Five moulded terminal bases in a 1000 A panelboard need tying together, because a 65 kA fault drives them apart and would bend their pillars; the pull along the row is estimated at 12.7 kN. Measured from the centre base, x along the row and y toward the feeder, they stand at (-168, 0), (0, 0), (168, 0), (305.5, 0) and (305.5, -76.5) mm, each with two live brass heads, 28 mm across and 14 high, at x ± 22.225 on its pillar tops, and two M6 screws at x ± 52 that are tightened from the front with this part in place. Copper lies on the heads and a 0.76 mm sheet round them, insulating fins reach y = -26.5 between x = ±68, washers begin at y = 29.9, the copper runs up to 65 K above a dry room, and 2,000 are needed a year.

The part links live heads of different phases, so it has to be strong and also insulate. I rout it from 12.7 mm FR-5 glass-epoxy laminate; a flat plate needs no mould. With the 0.76 mm sheet on top, 0.54 mm is left under the copper. Stock laminate can be further over size than that and would lift the copper off the heads, so I order it sanded to 12.7 ± 0.3 mm.

Ten 28.4 mm holes fit over the heads with 0.2 mm of play all round. Forces that push the bases apart then cancel as tension in the plate. The row is 52 mm wide, which clears the fins by 1.5 mm and the washers by 2.9. Beside a hole 52 - 28.4 = 23.6 mm remains, so 12,700 / (23.6 × 12.7) = 42 MPa. That is too much for GPO-3 glass-polyester, the usual laminate beside live copper: it breaks at about 60 MPa cold and about 40 at the 105 °C that the heads reach in a 40 °C room, and the edge of a hole sees about twice the mean, some 90 MPa. FR-5 still holds over 120 MPa at that heat, a third more than the peak. It tracks more easily than GPO-3, but the room is dry and 65 mm part the neutral's heads from the nearest phase's.

Toward the fifth base the plate widens to 128.5 mm. Nine 12 mm holes let a key reach the base screws, so the bases are tightened while the plate holds their pitch. The tenth screw stands just beyond the plate's end.

The part in CadQuery (millimetres):

```python
"""Lug brace. Ties the bases of the three phases and both bases of the neutral together by their inserts' heads, so that a fault's forces cancel in it.
It sets their pitch too: the base screws are tightened through it."""

import cadquery as cq

IN = 25.4
STACK_X = -99.5
PHASE_PITCH = 168
PAD_Y = 340
NEMA_PITCH = 1.75 * IN
NEUTRAL_X = 206
LUG_X = [STACK_X - PHASE_PITCH, STACK_X, STACK_X + PHASE_PITCH, NEUTRAL_X]
NEUTRAL_BASE_Y = 263.5
LUG_FOOT_SCREWS = 104
INSERT_HEAD_D = 28
BRACE_T, BRACE_PLAY, DRIVER_HOLE = 12.7, 0.4, 12  # FR-5 laminate, sanded to thickness; GPO-3 would break at the heads' holes
BRACE_NEAR, BRACE_FAR = -25, 27  # its edges clear the joint's fins and the nuts of the pads' second row
BRACE_ENDS = (45, 68)  # beyond the first phase and beyond the neutral
BOARD_CORNER = 6
LUG_BASES = [*[(x, PAD_Y) for x in LUG_X], (NEUTRAL_X, NEUTRAL_BASE_Y)]


def nema_holes(x, y):
    """One row of a NEMA pad, across the run of a strap."""
    return [(x - NEMA_PITCH / 2, y), (x + NEMA_PITCH / 2, y)]


def foot_holes():
    return [(-LUG_FOOT_SCREWS / 2, 0), (LUG_FOOT_SCREWS / 2, 0)]


def on_bases(points):
    """The same points at each of the five bases, measured from the centre phase's."""
    return [(u - STACK_X + x, v - PAD_Y + y) for u, v in LUG_BASES for x, y in points]


left, right = -PHASE_PITCH - BRACE_ENDS[0], NEUTRAL_X - STACK_X + BRACE_ENDS[1]
wide = NEUTRAL_BASE_Y - PAD_Y + BRACE_NEAR
corners = [(left, BRACE_NEAR), (PHASE_PITCH / 2, BRACE_NEAR), (PHASE_PITCH, wide), (right, wide), (right, BRACE_FAR), (left, BRACE_FAR)]
brace = (
    cq.Workplane("XY")
    .polyline(corners)
    .close()
    .extrude(-BRACE_T)
    .edges("|Z")
    .fillet(BOARD_CORNER)
    .faces(">Z")
    .workplane(origin=(0, 0, 0))
    .pushPoints(on_bases(nema_holes(0, 0)))
    .hole(INSERT_HEAD_D + BRACE_PLAY)
    .faces(">Z")
    .workplane(origin=(0, 0, 0))
    .pushPoints(on_bases(foot_holes())[1:])
    .hole(DRIVER_HOLE)
)

result = brace
```
